Where a landing skid bolts to the drone's thin sheet frame, we need something with real threads in it. There are four places, so 800 a year.

Measure y outward from the aircraft's centre line, heights from the inner face of the belly, and depth from the bulkhead the piece stands against, which ends at y = 102.5. Two M5 bolts come up from the skid's shoe at y = 78 and 108, 6 mm from the bulkhead. Two M4 screws come through the bulkhead at y = 50 and 93, 7 mm up. A 1 mm brace, notched to suit, sits over the piece at y = 103.

In a hard touchdown each place takes 0.58 kN upward, applied at the skid's foot at y = 309. Damp can reach it.

The foot's force tries to roll the shoe about its outer bolt: 0.58 kN × 201 mm = 117 N·m. Over the 30 mm between bolts, that pulls the inner one with about 3.9 kN. Thin sheet cannot hold such a thread, but 12 mm of 6061-T6 gives an M5 up to 2.4 diameters of engagement.

The piece is 12 mm square bar, sawn 70 mm long, from y = 44 to 114. Square bar needs no milling: one face lies on the bulkhead, the next on the belly, and the M5 line falls in the middle of the section.

The M4 threads go right through from the bulkhead's side. The nearest M5 is 15 mm away along the bar, so the crossing holes stay well apart. The long flat face also meets the bulkhead over about 670 mm² for epoxy, which shares the load with the two M4 screws. Anodising keeps the damp off.

CAD program (FreeCAD, mm):

```python
"""Skid block. x starts in the middle of the bar, so the bulkhead's face is at x = 6, or at x = -6 where the piece is turned round for the aircraft's other side."""

import FreeCAD as App
import Part
from FreeCAD import Vector

SHOE_BOLTS = (78, 108)
BLOCK = 12
BLOCK_SPAN = (44, 114)
BLOCK_SCREWS = (50, 93)
BLOCK_SCREW_Z = 7


def peg(at, way, diameter, length):
    """A round pin, or the hole for one, from a point along a direction."""
    return Part.makeCylinder(diameter / 2, length, Vector(*at), Vector(*way))


def block_taps():
    """Entry point, direction, thread and depth: two for a shoe, then two through from the bulkhead's side."""
    return [*(((0, y, 0), (0, 0, 1), 5, BLOCK) for y in SHOE_BOLTS), *(((BLOCK / 2, y, BLOCK_SCREW_Z), (-1, 0, 0), 4, BLOCK) for y in BLOCK_SCREWS)]


start, end = BLOCK_SPAN
block = Part.makeBox(BLOCK, end - start, BLOCK, Vector(-BLOCK / 2, start, 0))
block = block.cut([peg(*tap) for tap in block_taps()])

result = block
Part.show(result)
```
